Please design the chassis of our cordless pipette: head, neck, and one side of handle and foot. A cover closes the other side. The throat is 78.5 mm behind the toe and 44 mm above the sole. From there the handle rises, leaning 19.5° toward the toe. The drive axis runs parallel, 22 mm behind the throat. Along it, the pump's two screw holes (20.6 mm apart) are 27.5 mm up, and the 20 mm motor's flange (holes 25 mm apart) is 96.5 mm up. The two must stay in line.

In the foot, an 8 x 4 mm bar lies 2.2 mm above the sole. Eight tips push it up with 100 N, spread over 63 mm from 11.5 mm behind the toe. The ejector's 3 mm axle sits 34 mm behind the toe, 10.8 mm up. The run trigger's 2 mm pin is 1.6 mm behind the throat, 90.5 mm up the handle. A 42 mm wide battery box slides in under the console.

Expect ethanol wipes and 1 m drops. Yearly need: 3,000.

Motor and pump have to stay in line, so both screw to this one moulding and the joint with the cover has no say in it. The neck is a closed tube, cored from the top, and the motor goes down it onto two bosses. Four ribs centre its 20 mm can to within 0.1 mm a side.

PC-ABS is chosen for the drops, and injection moulding suits 3,000 a year of a shape with this many seats. The foot's walls are 2.2 mm, with thin drafted ribs doing the local work.

Held only at its ends, the bar would bow under 100 N. Ribs at 25, 52 and 70 mm from the toe therefore back it, matched by ribs in the cover. The lowest is 4.65 mm high and 1.4 mm thick. With about 15 N on a 6.2 mm arm it sees 15 x 6.2 / 5.0 = 19 MPa at the wall.

The pump's bosses end on the handle's middle plane, so the pump can be laid in from the open side and taken out again with the motor left in place.

The two studs for the motor's driver board are moulded plain, 1.85 mm thick. Heads moulded on, 3.2 mm wide and 0.7 mm high, would catch in the mould and be 1.2 mm too wide for the board's 2 mm holes. The studs therefore stand 2.1 mm proud of the board, enough plastic to form those heads by heat staking once the board is on.

CAD program (FreeCAD, mm):

```python
"""Main housing. x runs back from the toe, y up from the sole, z sideways from the middle plane."""

import FreeCAD as App
import Part
from FreeCAD import Vector
from math import asin, cos, pi, radians, sin, sqrt, tan

WALL, DRAFT, PLAY = 2.2, 0.7, 0.2
LEAN, SLOPE, BELLY = 19.5, 14, 7.5  # handle from upright; console from level; head's underside from the console
FOOT_LENGTH, SOLE_HALF, THROAT_X, KINK = 121.5, 10, 78.5, 44
DEPTH, HALF, BOW, CORNER, SPLIT = 41, 14.5, 4.5, 2, 133.4  # handle: its front arches from CORNER behind the throat to BOW ahead of it; the cover ends at SPLIT
RING_FROM, RING_TO, RING_DEEP, RING_NOTCH, RING_STEP = 118.6, 132.8, 0.9, 12, 1.9  # recess for the clip-on ring; it steps down to a notch at each front corner
GROOVE_Y, GROOVE_PITCH, GROOVE_FROM, GROOVE_R, GROOVE_DEEP = 93.7, 6.2, 15, 2.2, 0.7
NUB = (50, 140.7)
HEAD_AT = (0.4, 179.6)
HEAD_HALF = 23.5
NOSE = 4.5
HEAD_ROUND = 28
SEAM = 14.6
TONGUE_SIDE, TONGUE_TIP, BOX_HALF = 9.5, 20, 21
COLLAR = [(-1, -6.2, -3.4, 9.3), (41, -6.2, -3.4, 9.3), (45, -4.1, -0.3, 11.7)]  # raised frame round the ejector: height, crown, edge, half width
FOOT_SCREWS = [(6.3, 12), (112.5, 13)]
RING_SCREWS = [(13, 84), (33, 77)]
BOSS_END = -4
LIPS = [(DEPTH - 2.15, -8, DEPTH - 1.15, 33), (-68, -2.15, -8, -1.15), (-3.1, 46, -2.1, 60)]
MANIFOLD_W = 8
MANIFOLD_T = 4
COMB_FROM = 6
COMB_TO = 116
COMB_HALF = 6.1
BACKING = [(25, 11), (52, 14), (70, 26)]
RIB_T = 1.4
EJECTOR_HALF = 8.3
EJECTOR_TOP = 39
EJECTOR_TRAVEL = 8
LEG_FRONT = -60.5
LEG_BACK = 9.5
LEG_TOP = -2.55
LEG_BOTTOM = -13.3
GUSSET = 12
LEVER_AT = (34, 10.8)
LEVER_BORE = 3
AXLE_HALF = 8.6
TRIGGER_FROM = 70.3
TRIGGER_HALF = 5.5
PIVOT = (1.6, 90.5)
PIN_D = 2
PIN_LENGTH = 18
TAB_X = 4.4
TAB_Y = 63
STOP_X, STOP_Y, SPRING_X = 9.5, 73.5, 10.1  # rib that stops both triggers, and the spring seats in it
EJECTOR_SPRING = dict(y=19, outer=7)
TRIGGER_SPRING = dict(y=77.5, outer=5)
AXIS = 22
CYLINDER_TOP = 30
SLEEVE_R = 7.6
FLANGE_T = 5
EAR_SCREWS = 20.6
EAR_BOSS = 4.4
MOTOR_SEAT = 96.5
MOTOR_D = 20
MOTOR_EARS = 25
DRIVER_Z, DRIVER_T, DRIVER_PEGS, STUD_D, STUD_PROUD = 11.2, 1, [(8.5, 42), (8.5, 57)], 1.85, 2.1
SWITCH_Y = 105
SWITCH_HOLE = (8, 4.5)
SOCKET_Y, SOCKET_D, SOCKET_SINK = 117.5, 6, 0.8
PILOT_SMALL = 1.75
PILOT_LARGE = 2.3
HOOKS = (6.5, 41)
HOOK_Y = 7.5
BARB = 0.45
BARB_D = 4
TRAY_Y = 1.2
CATCH_X = 28
CATCH_Y = -0.4
LATCH_HALF = 4


def frame(x, y, angle):
    return App.Placement(Vector(x, y, 0), App.Rotation(Vector(0, 0, 1), angle))


def flat(origin, normal):
    """A plane by its origin and normal."""
    return App.Placement(origin, App.Rotation(Vector(0, 0, 1), normal))


def lifted(plane, by):
    return plane * App.Placement(Vector(0, 0, by), App.Rotation())


FOOT, HANDLE, HEAD = App.Placement(), frame(THROAT_X, KINK, LEAN), frame(*HEAD_AT, -SLOPE)
TAPER = tan(radians(DRAFT))
PARTING = flat(Vector(0, SPLIT, 0), Vector(0, 1, TAPER))
CYCLE = App.Rotation(Vector(1, 1, 1), 120)  # x to y, y to z, z to x


def level(y, plane=FOOT, x=0):
    """A plane square to the y axis of another."""
    return plane * App.Placement(Vector(x, y, 0), App.Rotation(Vector(1, 0, 0), -90))


def facing(x):
    """A plane along the handle, x behind the throat."""
    return HANDLE * App.Placement(Vector(x, 0, 0), CYCLE)


def belly(up=0, draft=0):
    """The head's underside, in the head's coordinates."""
    return flat(Vector(0, up, 0), Vector(sin(radians(BELLY)), cos(radians(BELLY)), -draft))


def placed(shape, plane):
    return shape.transformed(plane.toMatrix())


def half_space(plane):
    return placed(Part.makeBox(600, 600, 300, Vector(-300, -300, 0)), plane)


def above(shape, plane):
    return shape.common(half_space(plane))


def below(shape, plane):
    return shape.cut(half_space(plane))


def prism(box, z0, z1, taper=0, plane=FOOT):
    """A rectangle by two corners, from z0 to z1; it narrows by taper."""
    x0, y0, x1, y1 = box
    (low, a), (high, b) = sorted([(z0, 0), (z1, abs(z1 - z0) * tan(radians(taper)))])
    wedge = Part.makeWedge(y0 + a, low, x0 + a, x0 + b, y0 + b, y1 - a, high, x1 - a, x1 - b, y1 - b)
    return placed(wedge, plane * App.Placement(Vector(0, 0, 0), CYCLE))


def post(x, y, d, z0, z1, taper=0, plane=FOOT):
    height = abs(z1 - z0)
    base, way = Vector(x, y, z0), Vector(0, 0, 1 if z1 > z0 else -1)
    if taper:
        body = Part.makeCone(d / 2, d / 2 - height * tan(radians(taper)), height, base, way)
    else:
        body = Part.makeCylinder(d / 2, height, base, way)
    return placed(body, plane)


def outline(points, bulge, z=0):
    """A wire along the points, closed by an arc through the bulge."""
    corners = [Vector(x, y, z) for x, y in points]
    arc = Part.Arc(corners[-1], Vector(bulge[0], bulge[1], z), corners[0])
    return Part.Wire(Part.makePolygon(corners).Edges + [arc.toShape()])


def arch(rise, half):
    """Radius of an arc by its rise and half its span."""
    return (rise ** 2 + half ** 2) / (2 * rise)


def lofted(rows, whole=True):
    """A body, or its half on the +z side, through level D-shaped sections (y, front, crown, back, half width, depth of the round back, corner radius)."""
    wires = []
    for y, front, crown, back, half, deep, corner in rows:
        radius = arch(crown, half)
        middle = front + radius
        angle = asin((half - corner) / (radius - corner))  # where the front's arc meets the corner
        start = middle - (radius - corner) * cos(angle)
        turn = (angle + pi / 2) / 2

        def on_front(a):
            return Vector(middle - radius * cos(a), radius * sin(a), 0)

        def rounding(side):
            return Vector(start - corner * cos(turn), side * (half - corner + corner * sin(turn)), 0)

        ellipse = Part.Ellipse(Vector(back - deep, 0, 0), deep, half)
        edges = [Part.LineSegment(Vector(start, -half, 0), Vector(back - deep, -half, 0)),
                 Part.ArcOfEllipse(ellipse, -pi / 2, pi / 2 if whole else 0)]
        if whole:
            edges.append(Part.LineSegment(Vector(back - deep, half, 0), Vector(start, half, 0)))
            if corner:
                edges.append(Part.Arc(Vector(start, half, 0), rounding(1), on_front(angle)))
            edges.append(Part.Arc(on_front(angle), on_front(0), on_front(-angle)))
        else:
            edges.append(Part.LineSegment(Vector(back, 0, 0), Vector(front, 0, 0)))
            edges.append(Part.Arc(on_front(0), on_front(-angle / 2), on_front(-angle)))
        if corner:
            edges.append(Part.Arc(on_front(-angle), rounding(-1), Vector(start, -half, 0)))
        wires.append(placed(Part.Wire([e.toShape() for e in edges]), level(y)))
    return Part.makeLoft(wires, True, True)


def both_sides(half):
    return half.fuse(half.mirror(Vector(0, 0, 0), Vector(0, 0, 1))).removeSplitter()


def handle_row(y, w=0):
    throat, slant = THROAT_X - (y - KINK) * tan(radians(LEAN)), cos(radians(LEAN))
    return y, throat - BOW + w / slant, BOW + CORNER - 0.6 * w, throat + (DEPTH - w) / slant, HALF - w, HALF - w, max(1.5 - w, 0.6)


def head_row(y, w=0, front=None):
    behind, slant = HANDLE.inverse().multVec(HEAD.multVec(Vector(0, y, 0))).x, cos(radians(LEAN + SLOPE))
    return y, front or w - NOSE, NOSE - w / 3, (DEPTH + 0.3 - w - behind) / slant, HEAD_HALF - w, HEAD_ROUND - w, 1.3


def foot(w=0):
    """Half of the foot, w inside its skin."""
    _, _, _, back, half, deep, _ = handle_row(KINK, w)
    lean = radians(LEAN)
    rise = lambda x: KINK + (x - THROAT_X) * tan(lean) - w / cos(lean)
    throat = THROAT_X + CORNER + 0.8 * w
    wires = []
    for z in (-0.1, HALF + 1):
        d = (z + 0.5) * TAPER  # the sides lean in by the draft, and round the throat's corner
        upper, bulge, lower = [(throat + d * cos(a), rise(throat) + d * sin(a)) for a in (0, (lean - pi / 2) / 2, lean - pi / 2)]
        wires.append(outline([lower, (w + d, rise(w + d) - d / cos(lean)), (w + d, w + d), (130 - d, w + d), (130 - d, 50 - d), (throat + d, 50 - d), upper], bulge, z))
    body = lofted([(w - 1, -5, 1, FOOT_LENGTH - w, SOLE_HALF - 0.9 * w, 11 - w, 0), (KINK, -5, 1, back, half, deep, 0)], False)
    body = body.common(Part.makeLoft(wires, True, True))
    if w in (0, WALL):
        edges = []
        for e in body.Edges:
            c = e.CenterOfMass
            if c.z > 4 and c.y < KINK - 1 and (c.x < THROAT_X or c.y < w + 1):
                edges.append(e)
        body = body.makeFillet(1, edges)
    return body


def head():
    """Neck and head, blended by a cove that runs out at the back."""
    under = HEAD * belly(draft=TAPER)
    edges_under = lambda body: [e for e in body.Edges if abs(under.inverse().multVec(e.CenterOfMass).z) < 0.01]
    half = lofted([handle_row(SPLIT - 2), handle_row(190)], False)
    half = half.fuse(above(prism((-20, 100, 140, 250), 0, 40), under)).removeSplitter()
    half = half.makeFillet(3, [e for e in edges_under(half) if 1 < e.CenterOfMass.z < HALF + 1])
    half = half.common(placed(lofted([head_row(-45), head_row(SEAM)], False), HEAD))
    half = half.makeFillet(1, [max(edges_under(half), key=lambda e: e.CenterOfMass.z)])
    half = half.fuse(post(*NUB, 5.5, HALF - 0.3, HALF + 1.6, 40))  # nub on the neck
    return above(both_sides(half), PARTING)


def tongue(gap=0, taper=0.55):
    """Outline of the battery box's floor, which shows in the head's underside."""
    half, tip = BOX_HALF + gap, TONGUE_TIP + gap
    radius = arch(TONGUE_TIP - TONGUE_SIDE, half)
    wires = []
    for y, d in ((SEAM, 0), (-6, (SEAM + 6) * tan(radians(taper)))):
        side = tip - radius + sqrt((radius - d) ** 2 - (half - d) ** 2)
        wire = outline([(side, half - d), (d - 40, half - d), (d - 40, d - half), (side, d - half)], (tip - d, 0))
        wires.append(placed(wire, level(y)))
    return Part.makeLoft(wires, True, True)


def collar():
    """Half of the raised frame round the ejector; its sides and top are bevelled into the handle's front."""
    wires = []
    for y, crown, edge, half in COLLAR:
        radius = arch(edge - crown, half)
        a = asin(half / radius) / 2
        wire = outline([(edge, -half), (1, 2 - HALF), (1, 0), (crown, 0)], (crown + radius * (1 - cos(a)), -radius * sin(a)))
        wires.append(placed(wire, level(y, HANDLE)))
    return Part.makeLoft(wires, True, True)


def openings():
    """Notches in each housing for ejector, trigger and comb. They end just off the skin, where the mould shuts on a slope."""
    _, crown, edge, half = COLLAR[0]
    over_collar = channel([(-5, crown - 0.1), (KINK, crown - 0.1)], half + 0.1, edge - crown)
    over_handle = lofted([handle_row(KINK, -0.1), handle_row(SPLIT + 10, -0.1)])
    return [prism((-8, -3, 6, EJECTOR_TOP + 0.35), -1, EJECTOR_HALF + PLAY, DRAFT, HANDLE).common(placed(over_collar, HANDLE)),
            prism((-8, TRIGGER_FROM, 5, SPLIT), -1, TRIGGER_HALF + PLAY, DRAFT, HANDLE).common(over_handle),
            above(shoe(-PLAY, -1, WALL + 0.5), flat(Vector(0, 0, COMB_HALF + PLAY), Vector(0, 1, -0.08)))]


def shell():
    """One side of foot and handle, open for triggers and comb."""
    handle = lofted([handle_row(KINK - 3), handle_row(SPLIT + 1)], False).cut(prism((THROAT_X + 1, 0, 130, KINK), -1, HALF + 1))
    body = foot().fuse(handle).fuse(collar())
    body = body.cut([foot(WALL), lofted([handle_row(KINK, WALL), handle_row(SPLIT + 2, WALL)], False)])
    body = body.cut(openings())
    for i in range(4):  # grip grooves
        y, front, _, back, *_ = handle_row(GROOVE_Y + i * GROOVE_PITCH)
        reach = HALF + GROOVE_R - GROOVE_DEEP
        start, end = Vector(front + GROOVE_FROM, y, reach), Vector(back - HALF, y, reach)
        along = Vector(1, 0, 0)
        ball = Part.makeSphere(GROOVE_R, start, along, -90, 0, 360)
        straight = Part.makeCylinder(GROOVE_R, end.x - start.x, start, along)
        disc = Part.Face(Part.Wire([Part.makeCircle(GROOVE_R, end, along)]))
        bend = disc.revolve(Vector(end.x, y, 0), Vector(0, 1, 0), 110)
        body = body.cut([ball, straight, bend])
    return body


def ring_recess(top):
    recess = prism((25, RING_FROM, 110, top), -1, 20, -DRAFT).cut(prism((0, 100, 64, 170), -2, RING_NOTCH))
    return recess.cut(above(lofted([handle_row(110, RING_DEEP), handle_row(170, RING_DEEP)]), facing(RING_STEP)))


def ribs():
    """Guides, cradles and stops that both housings have alike."""
    rib = lambda box, z, plane=HANDLE: prism(box, z, HALF, -0.55, plane)
    under, over, slid = EJECTOR_SPRING["y"] + 4.7, WALL + MANIFOLD_T + 0.15, EJECTOR_TRAVEL + 3
    solids = [rib((STOP_X + 1, GUSSET + 1.2, DEPTH, GUSSET + 2.4), 0.1)]  # cylinder's cradle
    bores = [post(0, 0, 2 * SLEEVE_R + 0.2, CYLINDER_TOP - FLANGE_T, 0, 0.55, level(0, HANDLE, AXIS))]
    for spring, y0, y1 in ((EJECTOR_SPRING, GUSSET + 1.2, under), (TRIGGER_SPRING, STOP_Y, 81.5)):
        solids.append(rib((STOP_X + 0.05, y0, STOP_X + 1.8, y1), 0.1))
        bores.append(post(spring["y"], 0, spring["outer"] + 0.4, STOP_X - 1, SPRING_X, plane=facing(0)))
    solids += [rib((STOP_X + 1, y, STOP_X + 4.3, y + 1.2), 3) for y in (under - 1.2, STOP_Y)]  # braces of the stops
    solids.append(rib((-BOW, TAB_Y, TAB_X - 0.1, TAB_Y + 1.4), 0))  # rest for the trigger's tab
    solids.append(rib((-BOW, PIVOT[1] - 2.2, PIVOT[0] + 2.2, PIVOT[1] + 5.2), TRIGGER_HALF + PLAY))
    solids.append(rib((-BOW, 77, RING_STEP + 1.5, PIVOT[1]), RING_NOTCH - 1.4))  # backs the ring's notch
    bores.append(post(*PIVOT, PIN_D + 0.1, 0, PIN_LENGTH / 2 + 0.3, plane=HANDLE))
    for x in (LEG_FRONT, LEG_BACK - 3):  # ejector's runners
        y = LEG_BOTTOM - (x + slid) * TAPER - PLAY + 0.05
        solids.append(rib((x - 1, y - 1.2, x + slid, y), COMB_HALF + PLAY))
    solids += [rib((LEG_FRONT, LEG_TOP - 0.3, LEG_FRONT + slid, -1.5), COMB_HALF + PLAY),
               rib((LEG_FRONT, -7.2, LEG_FRONT + slid + 4, -6), EJECTOR_HALF - 2 * PLAY)]  # ribs that keep its legs down and in
    solids.append(post(*LEVER_AT, 5.8, COMB_HALF, HALF, -0.55))
    bores.append(post(*LEVER_AT, LEVER_BORE + 0.15, 0, AXLE_HALF + 0.3))
    for x, top in BACKING:
        solids += [rib((x - RIB_T / 2, over, x + RIB_T / 2, y), z, FOOT) for y, z in ((top, MANIFOLD_W / 2 + PLAY), (over + 4, 1.2))]
    solids += [rib((x0, over, x1, over + 1.5), 0.1, FOOT) for x0, x1 in ((0, 8), (112, FOOT_LENGTH))]  # manifold's pockets
    solids += [rib((x0, 1, x1, over + 0.5), MANIFOLD_W / 2 + 0.1, FOOT) for x0, x1 in ((0, 3.6), (COMB_TO - 0.5, COMB_TO + 0.7))]
    return solids[0].multiFuse(solids[1:]).cut(bores).common(core_body())


def core_body():
    """Foot and handle to the middle of their walls."""
    return foot(1.3).fuse(lofted([handle_row(KINK, 1.3), handle_row(SPLIT + 1, 1.3)], False))


SCREWS = [*FOOT_SCREWS, *(tuple(HANDLE.multVec(Vector(x, y, 0)))[:2] for x, y in RING_SCREWS)]
EARS = [(AXIS + side * EAR_SCREWS / 2, CYLINDER_TOP - FLANGE_T / 2) for side in (-1, 1)]


def hook_pocket(x, angle, side, length=14):
    """The pocket for a barb of the console; it opens the way that its slide is drawn."""
    w = BARB_D / 2 + 0.1
    y0, y1 = sorted([side * (HEAD_HALF - WALL + BARB + 0.1), side * (HEAD_HALF - 4)])
    return prism((-w, y0, w, y1), -w, length, -0.55, HEAD * level(0, frame(x, HOOK_Y, LEAN + SLOPE + angle)))


def head_room():
    """The head's inside, open at the front, with the runners and catch of the battery box."""
    room = above(lofted([head_row(-16, WALL + 0.25, -20), head_row(SEAM + 1, WALL - 0.15, -20)]), belly(WALL))
    floor = min(room.Faces, key=lambda f: f.CenterOfMass.y)
    room = room.makeFillet(0.8, sorted(floor.Edges, key=lambda e: e.CenterOfMass.x)[1:])
    room = room.fuse(tongue(PLAY))
    points = [(17.5, TRAY_Y - 0.1), (14.3, 0.2), (14.3, -10), (58, -10), (48, TRAY_Y - 0.1), (17.5, TRAY_Y - 0.1)]
    runner = Part.Face(Part.makePolygon([Vector(x, y, 16.5) for x, y in points])).extrude(Vector(0, 0, 17.8 - 16.5))
    room = room.cut(both_sides(runner))
    room = room.cut(prism((TONGUE_TIP + 1, -2, CATCH_X, CATCH_Y), -LATCH_HALF - 0.5, LATCH_HALF + 0.5))
    return placed(room, HEAD)


BACK = facing(DEPTH + 0.3)


def panel_holes(z0, z1):
    w, h = SWITCH_HOLE
    return [prism((SWITCH_Y - w / 2, -h / 2, SWITCH_Y + w / 2, h / 2), z0, z1, plane=BACK),
            post(SOCKET_Y, 0, SOCKET_D, z0, z1, plane=BACK),
            post(SOCKET_Y, 0, SOCKET_D + 1.8, -SOCKET_SINK, z1, plane=BACK)]


def stud_end(x, y, d, length):
    """What stands proud of the driver board, as moulded; it is heat staked into a head once the board is on."""
    return post(x, y, d, DRIVER_Z - DRIVER_T, DRIVER_Z - DRIVER_T - length, 0.55, HANDLE)


def make_main_housing():
    core = core_body()
    housing = head().cut([head_room(), *panel_holes(-3, 2)])
    for x, angle in zip(HOOKS, (90, 0)):
        for side in (-1, 1):
            housing = housing.cut(hook_pocket(x, angle, side))
    housing = housing.cut(below(lofted([handle_row(SPLIT + 2, WALL + 0.3), handle_row(172, WALL - 0.1)]), HEAD * belly(4)))
    housing = housing.cut(above(prism((AXIS - 8, -11.4, AXIS + 8, 11.4), 80, 96, plane=level(0, HANDLE)), lifted(PARTING, -0.5)))  # way for coupling and wires
    for x in (-MOTOR_EARS / 2, MOTOR_EARS / 2):
        housing = housing.fuse(above(post(x, 0, 4.6, MOTOR_SEAT, 78, -0.55, level(0, HANDLE, AXIS)), lifted(PARTING, 1)))
        housing = housing.cut(post(x, 0, PILOT_SMALL + 0.05, MOTOR_SEAT, MOTOR_SEAT - 7, 0.55, level(0, HANDLE, AXIS)))
    guides = []  # four ribs centre the motor's can
    for x0, x1 in ((-2, AXIS - 8.1), (AXIS + 8.1, DEPTH - 2.3)):
        guides += [prism((x0, z - 0.55, x1, z + 0.55), MOTOR_SEAT + 3, 78, -0.55, level(0, HANDLE)) for z in (-5, 5)]
    can = post(0, 0, MOTOR_D + 0.14, MOTOR_SEAT + 4, 77, 0.55, level(0, HANDLE, AXIS))
    housing = housing.multiFuse([above(guide.cut(can), lifted(PARTING, 1)) for guide in guides])
    housing = housing.multiFuse([below(shell(), PARTING).cut(ring_recess(RING_TO)), ribs()])
    for x, y in EARS:
        housing = housing.fuse(post(x, y, EAR_BOSS, 0, HALF, -0.55, HANDLE).common(core))
        housing = housing.cut(post(x, y, PILOT_SMALL + 0.05, 0, 7, 0.55, HANDLE))
    housing = housing.multiFuse([prism(lip, 0.5, -1.2, plane=HANDLE) for lip in LIPS])
    for x, y in SCREWS:
        floor = min(SOLE_HALF + (HALF - SOLE_HALF) * y / KINK, HALF - RING_DEEP) - WALL
        housing = housing.fuse(post(x, y, 5.6, BOSS_END, HALF, -0.55).cut(post(x, y, 9, 5, 20).cut(core)))
        housing = housing.cut(post(x, y, PILOT_LARGE + 0.05, BOSS_END, floor - 1, 0.55))
    for x, y in DRIVER_PEGS:
        housing = housing.multiFuse([post(x, y, 3.6, DRIVER_Z, HALF - 1.5, plane=HANDLE),
                                     post(x, y, STUD_D, DRIVER_Z - DRIVER_T, DRIVER_Z, plane=HANDLE),
                                     stud_end(x, y, STUD_D, STUD_PROUD)])
    housing = housing.multiFuse([prism((26, y, 28.5, y + 1.2), DRIVER_Z, HALF - 1.5, plane=HANDLE) for y in (40, 77)])
    return housing.removeSplitter()


def shoe(w, y0, y1):
    """The comb's plan, w inside its outline: square at the toe, round at the heel."""
    toe, heel, half = COMB_FROM + w, COMB_TO - COMB_HALF, COMB_HALF - w
    plan = outline([(heel, half), (toe, half), (toe, -half), (heel, -half)], (heel + half, 0))
    return placed(Part.Face(plan).extrude(Vector(0, 0, y1 - y0)), level(y0))


def channel(rows, half, crown, back=10):
    """A trigger's body between two sections (y, nose): a crowned front, and sides and ends that widen toward the back."""
    wires = []
    for (y, nose), tilt in zip(rows, (-DRAFT, DRAFT)):
        side = half - (back - nose - crown) * tan(radians(0.55))
        wire = outline([(nose + crown, -side), (back, -half), (back, half), (nose + crown, side)], (nose, 0))
        wires.append(placed(wire, level(0, frame(0, y, tilt))))
    return Part.makeLoft(wires, True, True)


result = make_main_housing()
Part.show(result)
```
